Loose leads run close behind the open gears of a prosthetic hand's drive block. Something has to keep the two apart.

Datum: the middle of the row of four drives, at the height of their lead screws.
- Wheels of 12.5 mm outside diameter turn at ±6.5 and ±19.5 mm. Pinions of 9.5 mm turn 10 mm above them.
- Two spacers of 4 mm diameter, at ±13 and 5.6 up, hold the part 6.5 mm behind the motor plate. The gears reach 5.8 mm into that gap.
- M2 screws pass through part and spacers.
- The palm's bed is 52.6 mm wide, and its floor lies 6.5 mm below the screws.
- No load but a lead that leans on it.
- 100 a year.

This is a guard, so a thin flat sheet is enough: 1.52 mm aluminium, laser-cut and tumbled so that no edge can nick a lead. It needs no machining afterwards.

The plate is 52 mm wide and 22.5 mm high, and covers every wheel and pinion. Its corners have a radius of 6.5 mm; the lower two are centred on the outer wheels' axes. Those wheels have a radius of 6.25 mm, so the sheet follows them with 0.25 mm to spare and leaves the corners of the bed free. The only holes are two of 2.4 mm for the M2 screws.

The part in build123d (millimetres):

```python
"""Gear plate, drawn flat: X runs along the row of drives, Y up, Z toward the gears.

The brief's datum, the middle of the row at the height of the lead screws, lies at X 2.5, Y -13.
"""

from build123d import *

SUNK_HEAD = {2: (4.5, 1.25, 1.3), 3: (6.7, 1.85, 2)}
CLEAR = {1.6: 1.8, 2: 2.4, 3: 3.4}
BLOCK_Y = 2.5
DRIVE_PITCH = 13
PLATE_THICK, GEAR_PLATE_THICK, PLATE_CORNER, PLATE_Z = 3.42, 1.52, 4, (-19.5, 3)
SPACER_Z = -7.4
BETWEEN_Y = (BLOCK_Y - DRIVE_PITCH, BLOCK_Y + DRIVE_PITCH)  # spacers and fixing screws stand between the drives
BOARD_Z = 3.8


def turned(profile, axis=Axis.X):
    """A solid of revolution from (length, radius) corners."""
    corners = [(s, 0, r) if axis == Axis.X else (r, 0, s) for s, r in profile]
    return Solid.revolve(Face(Wire.make_polygon(corners)), 360, axis)


def countersink(size, depth):
    """The hole for a countersunk screw whose head lies flush at z = 0."""
    head, height, _ = SUNK_HEAD[size]
    bore = CLEAR[size] / 2
    return turned([(3, 0), (3, head / 2 + 0.1), (0.1, head / 2 + 0.1), (bore - head / 2, bore), (-depth, bore), (-depth, 0)], Axis.Z)


def facing(at, direction):
    """A place whose Z points that way."""
    return Location(Plane(at, z_dir=direction))


SPACER_HOLES = [(y, SPACER_Z) for y in BETWEEN_Y]
EDGE_THREAD = 4.2


def plate_outline(lugs=()):
    with BuildSketch() as outline:
        with Locations((BLOCK_Y, sum(PLATE_Z) / 2)):
            RectangleRounded(4 * DRIVE_PITCH, PLATE_Z[1] - PLATE_Z[0], PLATE_CORNER if lugs else DRIVE_PITCH / 2)
        for y in lugs:
            with Locations((y, PLATE_Z[1])):
                Rectangle(4.5, 2 * (BOARD_Z - PLATE_Z[1]))
    return outline.sketch


def edge_holes(lugs):
    """Mouth and direction of the tapped holes in a plate's edges."""
    return [*((Vector(y, PLATE_Z[0], PLATE_THICK / 2), Vector(0, 1, 0)) for y in BETWEEN_Y), *((Vector(y, BOARD_Z, PLATE_THICK / 2), Vector(0, -1, 0)) for y in lugs)]


thickness = GEAR_PLATE_THICK
holes = [(CLEAR[2], SPACER_HOLES)]
lugs = ()
sunk = ()

with BuildPart() as piece:
    extrude(plate_outline(lugs), thickness)
    for d, places in holes:
        with Locations(*places):
            Hole(d / 2)
    for place in sunk:
        add(Pos(*place, thickness) * countersink(2, thickness), mode=Mode.SUBTRACT)
    if lugs:
        tapped = turned([(0, 0), (0, 1), (EDGE_THREAD, 1), (EDGE_THREAD, 0.8), (EDGE_THREAD + 0.7, 0.8), (EDGE_THREAD + 1.2, 0)], Axis.Z)
        add([facing(*mouth) * tapped for mouth in edge_holes(lugs)], mode=Mode.SUBTRACT)

result = piece.part
```
